The motor and encoder cables of a welding robot plug in at the rear of its base, on a removable panel. The base offers a face 250 x 130 mm with a central window of 196 x 76, and eight M5 threads at ±36 and ±108 across and ±48 up from its centre; a 1 mm gasket lies between. Side by side, the panel carries a power connector (cut-out 112 x 35, flange 143 x 43, four M4 on 130 x 32) and a round encoder connector (shell 44.5, flange 50.8 square, four M3 on 39.7 square). Behind it go an M5 earth screw and a cable clamp's bracket, held by two M4 screws 30 apart, 31 below the power connector's centre. Cables get pulled by careless users. Yearly need: 300.

A flat S235 plate of 232 x 112 x 5 mm covers the window and its screws and stays inside the base's face. It is laser-cut; the small threads are drilled and tapped in a jig.

The thickness comes from the threads. Five millimetres gives ten turns of M3, seven of M4 and six of M5, so no loose nuts are needed behind the panel.

The power connector sits 30 mm to one side of centre and the encoder connector 73 mm to the other. Their flanges are then 6 mm apart, and the 45 mm encoder hole still ends 2.5 mm inside the window. The bracket's threads and the earth thread also lie within the window, where their screws are free behind. The earth screw gets a bare spot in the paint.

CAD program (CadQuery, mm):

```python
"""Connector plate. Its centre is the origin, z = 0 is the face on the gasket, and +y points down when it is mounted."""

import cadquery as cq

CLEAR = 5.5  # ISO 273 clearance holes, M5
PLATE, PLATE_T = (232, 112), 5  # connector plate
POWER_AT, ENCODER_AT = -30, 73  # the sockets, along the plate
POWER_CUT = (112, 35)
POWER_SCREWS = (130, 32)
SOCKET_D = 44.5
SOCKET_SCREWS = 39.7
STAY_SCREWS = (30, 31)

power_window = (
    cq.Workplane("XY")
    .center(POWER_AT, 0)
    .rect(*POWER_CUT)
    .extrude(PLATE_T)
    .edges("|Z")
    .fillet(2)
)

plate = (
    cq.Workplane("XY")
    .rect(*PLATE)
    .extrude(PLATE_T)
    .edges("|Z")
    .fillet(6)
    .cut(power_window)
)

# a thread stands at its major diameter
plate = (
    plate.faces(">Z")
    .workplane(origin=(0, 0, PLATE_T))
    .rarray(72, 96, 4, 2)
    .hole(CLEAR)
    .faces(">Z")
    .workplane(origin=(ENCODER_AT, 0, PLATE_T))
    .hole(SOCKET_D + 0.5)
    .faces(">Z")
    .workplane(origin=(ENCODER_AT, 0, PLATE_T))
    .rarray(SOCKET_SCREWS, SOCKET_SCREWS, 2, 2)
    .hole(3)
    .faces(">Z")
    .workplane(origin=(POWER_AT, 0, PLATE_T))
    .rarray(*POWER_SCREWS, 2, 2)
    .hole(4)
    .faces(">Z")
    .workplane(origin=(POWER_AT, 0, PLATE_T))
    .pushPoints([(30, -29)])  # earth, on a bare spot
    .hole(5)
    .faces(">Z")
    .workplane(origin=(POWER_AT, 0, PLATE_T))
    .pushPoints([(s * STAY_SCREWS[0] / 2, STAY_SCREWS[1]) for s in (-1, 1)])
    .hole(4)
)

result = plate
```
